On the left side of an index table, a bearing holder with its setting screws lies sunk in the housing. This part keeps chips and fingers away from it and comes off when the bearing is reset.

Positions count from the bore's axis on the housing's flat side:

- The opening to close is Ø65. Everything in it ends at least 1 mm below the side, except a round boss that stands 2 mm out. Whatever the setting, the boss stays within 21 mm of the axis.
- M5 threads in the housing, 9 mm deep, at 26.5 mm to the front and rear and 31 mm up and down.
- The housing's sole and deck lie 40 mm below and above the axis.
- A Ø16 oil window, 48 mm to the rear and 13 mm down, must stay visible.
- The outside must be smooth, as cables and sleeves pass it.
- Oil is sealed further in, and no load acts here.
- Make 200 a year in a dry, heated plant.

With no load and no oil to hold, this is a plain plate, milled from C45 flat bar and blackened. At 200 a year it needs no tool of its own.

It is 68 mm wide and 78 mm high. The width overlaps the Ø65 opening by 1.5 mm on each side and ends 6 mm before the oil window. The height takes in the screws and stays 1 mm inside both the sole and the deck, so the plate never touches the bench.

Only the boss stands out of the housing, so the back has one round pocket, Ø43 and 2.5 mm deep. That gives the boss at least 0.5 mm at the side and in depth at every setting, and the rest of the back is flat.

The plate is 8 mm thick, which leaves 5.5 mm over the pocket. Four M5 screws are countersunk, so no head catches a sleeve, and the outer edges are broken by 0.5 mm.

The part in CadQuery (millimetres):

```python
"""Blind cover."""

import cadquery as cq

EDGE = 0.5
ECCENTRIC = 1  # the boss's middle lies so far off the bore's axis, in a direction that changes with the setting
PILOT_D, REGISTER_H = 40, 2
COVER_H, COVER_CORNER = 78, 2
BLIND_COVER_W, BLIND_COVER_T = 68, 8
PILOT_ROOM = (PILOT_D + 2 * ECCENTRIC + 1, REGISTER_H + 0.5)
COVER_SCREWS = [(u, v) for u in (-26.5, 26.5) for v in (-31, 31)]
CLEAR = {2: 2.2, 3: 3.4, 4: 4.5, 5: 5.5, 6: 6.6, 8: 9}
SUNK_HEAD = 2.24  # ISO 10642, times the thread


cover = (
    cq.Workplane("XY")
    .box(BLIND_COVER_W, COVER_H, BLIND_COVER_T, centered=(True, True, False))
    .edges("|Z")
    .chamfer(COVER_CORNER)
    .faces("|Z")
    .edges()
    .chamfer(EDGE)
    .cut(cq.Workplane("XY").circle(PILOT_ROOM[0] / 2).extrude(PILOT_ROOM[1]))
    .faces(">Z")
    .workplane(origin=(0, 0, BLIND_COVER_T))
    .pushPoints(COVER_SCREWS)
    .cskHole(CLEAR[5], 2 * SUNK_HEAD * 2.5, 90)
)

result = cover
```
